Two AA cells, up to 14.5 x 50.5 mm, lie side by side and head to tail on a robot car's circuit board, and this part holds them and their contacts. On the board, resistors leave 58 mm along the cells, and a switch and the board's edge leave 33 mm across. A foam pad, 48 mm along the cells, 22 mm across and 0.5 mm thick, sticks the part's flat underside to the board. At each end wall, 2.5 mm tubular rivets pass through on both cell axes. The plus rivets' heads stand 0.7 mm inside the wall; the minus rivets hold conical springs, 7.8 mm wide and 7 mm long when free, which press with up to 5.5 N. At one end a 0.5 mm wire joins both rivets along the wall's inner face. The owner changes cells by hand, and they must stay in when the car is turned over. Build quantity: 50,000 a year.

Hooks, windows and seats in one thin part call for injection moulding, in ABS so that the lips can flex.

The cells lie at 14.6 mm pitch, which takes two of the largest. Inside length is 55.1 mm: 0.5 mm of wire, 0.7 mm of contact and 50.5 mm of cell leave the spring 3.4 mm, about half its free length. Outside it measures 57.7 x 31.6 mm at the base.

Four lips curl over the cells' outer sides to 50 degrees and overhang a 14.3 mm cell by 2.4 mm. Their undersides would lock the part in its mould, so the floor has windows through which the core reaches them. A wedge above each plus contact guides the cell's pip onto it.

The wire would leave one spring tilted, so that spring stands on a pad level with the wire, notched for the rivet. A low divider, 4.5 mm above the underside, parts the cells.

Nothing in the tray stops reversed cells, and two of them would put 3 V backward on the board. Each trough's floor therefore has a plus and a minus at the matching ends, 4 mm long and sunk 0.3 mm, which leaves 0.7 mm of floor. Their centres lie 17 mm from the tray's middle, so they end at 19 mm; the free springs reach in to 20 mm and don't cover them.

CAD program (CadQuery, mm):

```python
"""Cell holder."""

import math
import cadquery as cq

DRAFT, FINE_DRAFT, SHUT_OFF = 1, 0.6, 3  # a window's sides lean most, for there the mould's halves shut on each other
LEFT, RIGHT = -1, 1
SIDES = (LEFT, RIGHT)
LEAD_IN = 0.3
CELL_D = 14.3
HOLDER_W = 31.4
HOLDER_L = 57.5
HOLDER_H = 14.5
HOLDER_R = 5.5
HOLDER_WALL, HOLDER_END, CELL_PITCH, DIVIDER_H = 1, 1.2, 14.6, 4.5  # room for two cells of the largest size, 14.5
HOLDER_CORNER_R = HOLDER_END / 2  # the tray's inside corners
LIP_Y, LIP_L, LIP_ANGLE, LIP_SLOPE, LIP_R = 14.7, 13.5, 50, 12, 2
CELL_Z = HOLDER_WALL + CELL_D / 2
END_IN = HOLDER_L / 2 - HOLDER_END
EYELET_HOLE = 2.7
RAMP_Z, RAMP_RISE, RAMP_ANGLE = 3.1, 0.35, 20  # it lifts a cell's pip onto the plus contact's rim
FLOOR_WINDOW, SPRING_WINDOW_SETBACK = (7.2, 3), 1.5
LINK_WIRE = 0.5
SEAT_W, SEAT_NOTCH_D, SEAT_RISE = 9, 6.1, 1
MARK_Y, MARK_L, MARK_W, MARK_DEPTH = 17, 4, 1, 0.3  # the polarity marks, where the free springs don't cover them


def polar(radius, angle):
    return radius * math.cos(math.radians(angle)), radius * math.sin(math.radians(angle))


def lean(height, draft=DRAFT):
    return height * math.tan(math.radians(draft))


def trapezoid(width, height, draft):
    """The corners of a trapezoid that stands on the x axis; width is that of its foot."""
    top = width / 2 - lean(height, draft)
    return [(-width / 2, 0), (width / 2, 0), (top, height), (-top, height)]


CELL_ROOM = HOLDER_W / 2 - HOLDER_WALL - CELL_PITCH / 2
LIPS = [(sx, sy) for sx in SIDES for sy in SIDES]


def lip_window():
    """The opening under one lip, from below the floor up to the lip's underside."""
    x = polar(CELL_ROOM, LIP_ANGLE)[0] - LEAD_IN
    near, far, top = CELL_PITCH / 2 + x, CELL_PITCH / 2 + CELL_ROOM, CELL_Z + math.sqrt(CELL_ROOM ** 2 - x ** 2)
    mid = polar(CELL_ROOM, LIP_ANGLE / 2)
    side = (
        cq.Workplane("YZ")
        .polyline(trapezoid(LIP_L + LEAD_IN + 2 * lean(CELL_Z, SHUT_OFF), HOLDER_H, SHUT_OFF)).close()
        .extrude(HOLDER_W)
    )
    return (
        cq.Workplane("XZ", origin=(0, LIP_L, 0))
        .moveTo(far, CELL_Z)
        .threePointArc((CELL_PITCH / 2 + mid[0], CELL_Z + mid[1]), (near, top))
        .lineTo(near - lean(top, SHUT_OFF), 0)
        .lineTo(far + lean(CELL_Z), 0)
        .close()
        .extrude(2 * LIP_L)
        .intersect(side)
    )


def holder_lip():
    """One lip that curls over a cell."""
    tip = polar(CELL_ROOM, LIP_ANGLE)
    top = math.sqrt((CELL_ROOM + HOLDER_WALL) ** 2 - (tip[0] + LEAD_IN) ** 2)
    start = (CELL_PITCH / 2, LIP_L, CELL_Z)
    reach = (
        cq.Workplane("XZ", origin=start)
        .polyline([(tip[0], 0), (HOLDER_W, 0), (HOLDER_W, CELL_D), (tip[0] + lean(CELL_D - tip[1], LIP_SLOPE), CELL_D), tip]).close()
        .extrude(2 * LIP_L)
    )
    side = (
        cq.Workplane("YZ", origin=(0, 0, CELL_Z))
        .polyline(trapezoid(LIP_L, top + LEAD_IN, LIP_SLOPE)).close()
        .extrude(HOLDER_W)
        .edges("|X and >Z").fillet(LIP_R)
    )
    return (
        cq.Workplane("XZ", origin=start)
        .circle(CELL_ROOM + HOLDER_WALL)
        .circle(CELL_ROOM)
        .extrude(2 * LIP_L)
        .intersect(reach)
        .intersect(side)
    )


def spring_seat():
    """The spring at the link wire's end of the tray stands on this pad, level with the wire; a notch lets the rivet clamp the spring's eye on the wire."""
    rise, top, toe, back = CELL_Z - HOLDER_WALL, CELL_Z + SEAT_RISE, -SPRING_WINDOW_SETBACK, HOLDER_END / 2
    corner = (-lean(rise, FINE_DRAFT) - LINK_WIRE, HOLDER_WALL)
    front = (
        cq.Workplane("XZ", origin=(0, SEAT_W, 0))
        .polyline(trapezoid(SEAT_W, top, FINE_DRAFT)).close()
        .extrude(2 * SEAT_W)
    )
    notch = cq.Workplane("XZ", origin=(0, HOLDER_END, CELL_Z))
    return (
        cq.Workplane("YZ", origin=(-SEAT_W, 0, 0))
        .polyline([(toe, 0), (back, 0), (back, top), (lean(SEAT_RISE, FINE_DRAFT) - LINK_WIRE, top), corner, (toe, HOLDER_WALL)]).close()
        .extrude(2 * SEAT_W)
        .edges(cq.selectors.NearestToPointSelector((0, *corner))).fillet(HOLDER_CORNER_R)
        .intersect(front)
        .cut(notch.circle(SEAT_NOTCH_D / 2).extrude(2 * HOLDER_END))
        .cut(cq.Workplane(notch.plane).polyline(trapezoid(SEAT_NOTCH_D, CELL_Z, -DRAFT)).close().extrude(2 * HOLDER_END))
    )


def window_sides():
    """A floor window seen along the cells. Its leaning sides run on as those of the ramp above it."""
    return (
        cq.Workplane("XZ", origin=(0, HOLDER_L, 0))
        .polyline(trapezoid(FLOOR_WINDOW[0], HOLDER_H, SHUT_OFF)).close()
        .extrude(2 * HOLDER_L)
    )


def plus_ramp(height):
    """The wedge above a plus contact, on the end wall at +y."""
    back = lean(HOLDER_H, FINE_DRAFT)
    return (
        cq.Workplane("YZ", origin=(-CELL_D, END_IN, CELL_Z))
        .polyline([(back, 0), (back, RAMP_Z + (height + back) / lean(1, RAMP_ANGLE)), (-height, RAMP_Z), (-height, 0)]).close()
        .extrude(2 * CELL_D)
        .intersect(window_sides())
    )


def floor_window(wall, top):
    """An opening through the floor, up to the height top, along the end wall whose face lies at y = wall."""
    width, length = FLOOR_WINDOW
    back = wall + lean(CELL_Z, FINE_DRAFT)
    return (
        cq.Workplane("YZ", origin=(-width, 0, 0))
        .polyline([(back - length, 0), (back, 0), (back - lean(top, FINE_DRAFT), top), (back - length + lean(top, SHUT_OFF), top)]).close()
        .extrude(2 * width)
        .intersect(window_sides())
    )


def holder_room():
    """The hollow of the tray, parted into two troughs by the divider, with its corners rounded."""
    divider = (
        cq.Workplane("XZ", origin=(0, HOLDER_L, HOLDER_WALL))
        .polyline(trapezoid(HOLDER_END, DIVIDER_H - HOLDER_WALL, DRAFT)).close()
        .extrude(2 * HOLDER_L)
    )
    return (
        cq.Workplane(cq.Plane((0, 0, CELL_Z), (1, 0, 0), (0, 0, -1)))
        .rect(HOLDER_W - 2 * HOLDER_WALL, 2 * END_IN)
        .extrude(CELL_Z - HOLDER_WALL, taper=FINE_DRAFT)
        .cut(divider)
        .edges().filter(lambda edge: edge.BoundingBox().zmin < 2 * HOLDER_WALL)
        .fillet(HOLDER_CORNER_R)
    )


def mark_bar(width, length):
    """One bar of a polarity mark, sunk in the floor."""
    grow = 2 * lean(HOLDER_WALL)
    return (
        cq.Workplane(cq.Plane((0, 0, 2 * HOLDER_WALL - MARK_DEPTH), (1, 0, 0), (0, 0, -1)))
        .rect(width + grow, length + grow)
        .extrude(HOLDER_WALL, taper=DRAFT)
    )


PLUS_ENDS = [
    (cq.Location((-CELL_PITCH / 2, 0, 0)), LINK_WIRE),
    (cq.Location((CELL_PITCH / 2, 0, 0), (0, 0, 1), 180), 0),
]  # each one's place, and what lies under its eyelet's head

room, lip, window, seat = holder_room(), holder_lip(), lip_window(), spring_seat()
ramp_window, spring_window = floor_window(END_IN, CELL_Z + RAMP_Z), floor_window(END_IN - SPRING_WINDOW_SETBACK, HOLDER_WALL)
grow = 2 * lean(CELL_Z, FINE_DRAFT)
above = (
    cq.Workplane("YZ", origin=(-HOLDER_W, 0, CELL_Z))
    .polyline(trapezoid(2 * END_IN, HOLDER_H, -FINE_DRAFT)).close()
    .extrude(2 * HOLDER_W)
)
holder = (
    cq.Workplane("XY")
    .rect(HOLDER_W + grow, HOLDER_L + grow)
    .extrude(HOLDER_H, taper=FINE_DRAFT)
    .edges("|Y and >Z").fillet(HOLDER_R)
    .cut(room)
    .cut(above)
    .union(seat.translate((CELL_PITCH / 2, END_IN, 0)))
    .cut(spring_window.translate((CELL_PITCH / 2, 0, 0)))
)
for place, under in PLUS_ENDS:
    holder = holder.union(plus_ramp(under + RAMP_RISE).val().moved(place))
for place, _ in PLUS_ENDS:
    holder = holder.cut(ramp_window.val().moved(place))

lip_places = [cq.Location((0, sy * LIP_Y, 0), (0, 0, 1), 90 - 90 * sx) for sx, sy in LIPS]
for place in lip_places:
    holder = holder.cut(window.val().moved(place))
for place in lip_places:
    holder = holder.union(lip.val().moved(place))

for ends, bar in ((SIDES, (MARK_W, MARK_L)), ((RIGHT,), (MARK_L, MARK_W))):  # each mark has a bar along its cell, and a plus has one across it too
    mark = mark_bar(*bar).val()
    for place, _ in PLUS_ENDS:
        for end in ends:
            holder = holder.cut(mark.moved(place * cq.Location((0, end * MARK_Y, 0))))

eyelet_holes = (
    cq.Workplane("XZ", origin=(0, HOLDER_L, CELL_Z))
    .pushPoints([(s * CELL_PITCH / 2, 0) for s in SIDES])
    .circle(EYELET_HOLE / 2)
    .extrude(2 * HOLDER_L)
)
result = holder.cut(eyelet_holes)
```
